Mains and generator contactors stand side by side in our transfer switch and must never both close, even with both coils on or a pole welded. Design the piece between them that lets one in and bars the other.

Put x = 0 midway between them and z = 0 at the lower edge of the carriers' notches. The carriers' flanks are at x = ±4.3 mm, with 0.4 mm side play each. Each notch is 2.6 mm deep and 3.45 mm high; its upper edge slopes to z = 4.3 mm over the outer 0.6 mm. Carriers close by moving 5 mm toward negative z. Their contacts touch after 3.5 mm, and a weld can hold a carrier there. The piece passes through housing windows 3.3 mm wide, from z = 0.15 to 4.45 mm.

A barred carrier pushes with up to 30 N. Air in the box reaches about 53 °C. We need 3,000 a year.

A wedge longer than the room between the carriers needs no spring or power. I mould it in flame-retardant glass-filled PBT, which takes up little moisture, so its length stays put.

It is 10.9 mm long against 8.6 mm of room. Even with all side play taken up, 10.9 − 9.4 = 1.5 mm stays in a notch. The 3 × 4 mm section has 0.3 mm play in the windows.

Each end has a 0.6 mm flat, then a ramp 2.4 mm across and 3.4 mm high, parallel to the notch's edge. A closing carrier presses the slider to the windows' lower edge, so the flat's top lies at 0.15 + 0.6 = 0.75 mm. It pushes the slider across in 4.3 − 0.75 = 3.55 mm, then its flank holds the flat. The barred carrier can creep about 0.14 + 0.8 × 3.4/2.4 = 1.3 mm, plus 0.15 mm of window play, of the 3.5 mm to contact.

Its 30 N becomes 30/tan 35° = 43 N sideways, or 43/(0.6 × 3) = 24 MPa on the flat. A carrier welded at 3.5 mm stops 0.05 mm short of that flat and holds the slider only by the foot of its ramp, so this case must be tested.

CAD program (CadQuery, mm):

```python
"""Interlock slider. The carrier that pulls in first wedges it into the other's notch and holds it there with its flank.

Drawn lying flat: Y here is the brief's z, and y = 0 is the slider's lower edge, at z = 0.3 in the middle of its window play.
"""

import cadquery as cq

K_XS = (-28.5, 28.5)  # the left one switches the mains, the right one the generator
POLE_PITCH = 13
POST_W = 9.4
CARRIER_W = 3 * POLE_PITCH + POST_W
SLIDER_H = 4
SLIDER_T = 3
SLIDER_LAND = 0.6
THROW, RAMP = 2.3, 2.4  # the ramps lie at 35 degrees to the stroke
SLIDER_L = K_XS[1] - K_XS[0] - CARRIER_W + THROW


def both_sides(points):
    """The right half of an outline, followed by its mirror image."""
    return [*points, *[(-x, y) for x, y in reversed(points)]]


end = SLIDER_L / 2
slider = (
    cq.Workplane("XY")
    .polyline(both_sides([(end, 0), (end, SLIDER_LAND), (end - RAMP, SLIDER_H)]))
    .close()
    .extrude(SLIDER_T)
)

result = slider
```
